- These rollers touch the pallet in a conveyor stopper. Two share one pin, so 3,000 are needed a year.
- The pin is nickel-plated C45 steel, 9.96 mm across.
- Measured along the pin from the lever's middle, the lever's side is at 12 mm and a steel washer, 18 mm across, at 22.6 mm. The roller turns freely between them.
- The lever's rounded end has a 10 mm radius about the pin and must never touch the pallet. Largest roller diameter: 28 mm.
- The pallet's face is painted steel and must not be marked.
- Peak load is 1,500 N each, or 3,000 N if only one is struck. As the stopper sinks, the roller runs down the pallet's face under about 400 N.
- No grease; dry dust, 5 to 60 °C.

Paint rules out a steel tread, and the lack of grease calls for a material that runs dry on the pin. Acetal does both, so the roller needs no separate bearing.

At 25 mm diameter it stands 2.5 mm proud of the lever's end. The width is 10 mm, nearly all the room between lever and washer. As the stopper sinks, the bore carries 400 / (10 × 9.4) = 4.3 MPa, which is light. The bore is 10.05 mm, about 0.1 mm over the pin, so warmth and dust do not jam it.

Rounded edges of 1 mm keep a skewed roller from cutting into the paint, and small chamfers ease the bore onto the pin.

The blow is harder on it: 3,000 N on the 8 mm flat tread of one roller peaks near 170 MPa, so flats may form. That needs a test, and I treat the roller as a wear part. It is turned and reamed from bar, with no mould to pay for.

The part in CadQuery (millimetres):

```python
"""Roller. Origin on the pin's axis, in the side face next to the lever, 12.5 mm from the lever's middle; z points away from the lever."""

import cadquery as cq

SMALL_EDGE = 0.3
ROLLER_D = 25
ROLLER_W = 10
ROLLER_BORE = 10.05
ROLLER_EDGE_R = 1

roller = (
    cq.Workplane("XY")
    .circle(ROLLER_D / 2)
    .extrude(ROLLER_W)
    .edges("%CIRCLE")
    .fillet(ROLLER_EDGE_R)
    .cut(cq.Workplane("XY").circle(ROLLER_BORE / 2).extrude(ROLLER_W))
)
roller = (
    roller.faces("<Z or >Z")
    .edges(cq.selectors.RadiusNthSelector(0))
    .chamfer(SMALL_EDGE)
)

result = roller
```
